- One sheet of a servo motor's stator core; the stack is about 40 mm long.
- Datum: shaft axis, 0° at the dowel.
- Inside turns an eight-pole magnet rotor, 33.1 mm across, at up to 6000 rpm (400 Hz in the steel).
- Outside, an aluminium frame with a 56 H6 bore is shrunk on at 180 °C. A 2 mm dowel reaches 0.9 mm inside that bore and takes 139 N. At rated load the frame stands 57 K over the air.
- Epoxy, poured under vacuum once the frame is on, fills the slots and bonds coils, core and frame.
- Twelve coils, one to a tooth, each of 54 turns of 0.53 mm wire inside 0.18 mm paper. They should fill at least 70% of their room.
- An insulator sits on each tooth at both stack ends, held by a 1.54 mm peg at radius 25.8.
- The core must carry 3.82 N m at peak.
- 2.28 million sheets a year.

At 400 Hz thin steel keeps iron losses low, so the sheet is 0.35 mm M270-35A. A progressive die suits millions of sheets and locks them together with twelve half-sheared pegs.

A closed ring would have to be wound through its 2 mm slot mouths, which costs copper. The yoke is therefore sheared behind every slot. Eleven hinges, 0.7 mm thick with a 0.4 mm window behind each, let the stack open into a row. It is wound and rolled shut, and the frame presses the joints together.

Teeth are 4.6 mm wide. Slot backs are flat, 25 mm from the axis, so the yoke is 3 mm deep at the joints, where flux must cross. A hinge's window takes 0.4 mm of that and leaves 2.6 mm of steel. The yoke carries 0.58 of a tooth's flux, so it is worked about as hard as the teeth.

The bore is 34 mm, for a 0.45 mm air gap. The rim is 56.09 ±0.04 mm, 0.03 to 0.13 tight in the frame; heating the frame opens it by about 0.2. At rated load the warm frame outgrows the core by 0.04, so the loosest fit no longer grips; the dowel then takes the torque, and the epoxy holds the joints shut. A notch 2.05 mm wide takes the dowel, and 1.5 mm holes grip the pegs.

The part in build123d (millimetres):

```python
"""Stator lamination. A divided core: twelve teeth, sheared apart behind the slots, hang together by eleven thin hinges at the rim.

The stack opens into a row, in which each tooth stands free for the winding flyer, and is then rolled shut.
The frame, shrunk over it, presses its butt faces and its two ends together."""

import math
from build123d import *

CORE_D = 56
CORE_SHRINK = 0.09
CORE_BORE = 34
SHEET = 0.35
TEETH, TOOTH_W, TOOTH_TIP, TOOTH_ROOT, SLOT_MOUTH, SLOT_R = 12, 4.6, 17.9, 24.7, 2, 0.25
SLOT_BACK = 25  # the yoke is 3 deep at its joints, the hinge's window included
HINGE_T, HINGE_RELIEF_W, HINGE_RELIEF, SLIT, OPEN_JOINT = 0.7, 1.9, 0.4, 0.02, 195  # the core is divided behind each slot
JOINT_RELIEF_W, JOINT_RELIEF = 2.6, 0.3  # shallow notch in the rim where the core's two ends meet
SLIT_OVERRUN = 0.08  # the shear runs out into the hinge's window or that notch
LOCK_D, LOCK_H, LOCK_GRIP, STATOR_LOCK_AT = 1.2, 0.2, 0.01, 21  # half-sheared pegs that lock sheet to sheet
DOWEL_GROOVE_W, DOWEL_GROOVE = 2.05, 1
PEG_D = 1.5
PEG_AT = 25.8


def polar(r, angle):
    return r * math.cos(math.radians(angle)), r * math.sin(math.radians(angle))


def turn(point, angle):
    """A corner (x, y, and its radius if it has one) turned about the origin."""
    c, s = polar(1, angle)
    return (point[0] * c - point[1] * s, point[0] * s + point[1] * c, *point[2:])


def outline(corners, plane=Plane.XY):
    """A polygon whose corners are (x, y) or (x, y, radius)."""
    with BuildSketch(plane) as sketch:
        Polygon(*[p[:2] for p in corners], align=None)
        for radius in sorted({p[2] for p in corners if len(p) > 2}):
            at = [Vector(p[:2]) for p in corners if p[2:] == (radius,)]
            fillet([v for v in sketch.vertices() if any((Vector(v) - p).length < 1e-4 for p in at)], radius)
    return sketch.sketch


TOOTH_ANGLES = [360 * k / TEETH for k in range(TEETH)]
HALF_PITCH = 180 / TEETH


def back_corner(root, back):
    """Where the flat back of a slot on the x axis meets the shoulder at the root of the tooth below it."""
    c, s = polar(1, HALF_PITCH)
    return back, (back * c - root) / s


def slot_corners():
    """A winding slot on the x axis, with its mouth. Its back is flat, so that the yoke keeps its depth across the joint."""
    c, s = polar(1, HALF_PITCH)
    lower = [(CORE_BORE / 2 - 1, -SLOT_MOUTH / 2), ((TOOTH_TIP - s * SLOT_MOUTH / 2) / c, -SLOT_MOUTH / 2),
             turn((TOOTH_TIP, TOOTH_W / 2), -HALF_PITCH), turn((TOOTH_ROOT, TOOTH_W / 2), -HALF_PITCH), back_corner(TOOTH_ROOT, SLOT_BACK)]
    return [(x, y, SLOT_R) for x, y in (*lower, *[(x, -y) for x, y in lower[::-1]])]


SLOT_ANGLES = [a + HALF_PITCH for a in TOOTH_ANGLES]
CORE_R = (CORE_D + CORE_SHRINK) / 2
STATOR_LOCKS = [polar(STATOR_LOCK_AT, a) for a in TOOTH_ANGLES]


def rim_notch(floor, width, beyond=0.5):
    """A notch on the x axis that runs out through the core's rim."""
    return [(floor, -width / 2, 0.15), (CORE_R + beyond, -width / 2), (CORE_R + beyond, width / 2), (floor, width / 2, 0.15)]


DOWEL_NOTCH = rim_notch(CORE_R - DOWEL_GROOVE, DOWEL_GROOVE_W)
JOINT_NOTCH = [turn(p, OPEN_JOINT) for p in rim_notch(CORE_R - JOINT_RELIEF, JOINT_RELIEF_W, JOINT_RELIEF_W / 2)]
HINGE_ANGLES = [a for a in SLOT_ANGLES if a != OPEN_JOINT]
HINGE_WINDOW_AT = CORE_R - HINGE_T - HINGE_RELIEF / 2
SLIT_ENDS = {a: CORE_R - (JOINT_RELIEF if a == OPEN_JOINT else HINGE_T + HINGE_RELIEF) + SLIT_OVERRUN for a in SLOT_ANGLES}


def interlocked(face, thickness, locks):
    """A lamination with half-sheared locks: a pit below, and above it a peg that grips in the next sheet's pit."""
    with BuildPart() as sheet:
        extrude(face, amount=thickness)
        with BuildSketch():
            with Locations(*locks):
                Circle(LOCK_D / 2)
        extrude(amount=LOCK_H, mode=Mode.SUBTRACT)
        with BuildSketch(Plane.XY.offset(thickness)):
            with Locations(*locks):
                Circle((LOCK_D + LOCK_GRIP) / 2)
        extrude(amount=LOCK_H)
    return sheet.part


with BuildSketch() as face:
    Circle(CORE_R)
    Circle(CORE_BORE / 2, mode=Mode.SUBTRACT)
    with PolarLocations(0, TEETH, HALF_PITCH):
        add(outline(slot_corners()), mode=Mode.SUBTRACT)
    for angle, end in SLIT_ENDS.items():
        Rectangle(end, SLIT, rotation=angle, align=(Align.MIN, Align.CENTER), mode=Mode.SUBTRACT)
    with Locations(*[Rot(0, 0, a) * Pos(HINGE_WINDOW_AT, 0) for a in HINGE_ANGLES]):
        SlotOverall(HINGE_RELIEF_W, HINGE_RELIEF, rotation=90, mode=Mode.SUBTRACT)
    for notch in (JOINT_NOTCH, DOWEL_NOTCH):
        add(outline(notch), mode=Mode.SUBTRACT)
    with PolarLocations(PEG_AT, TEETH):
        Circle(PEG_D / 2, mode=Mode.SUBTRACT)

result = interlocked(face.sketch, SHEET, STATOR_LOCKS)
```
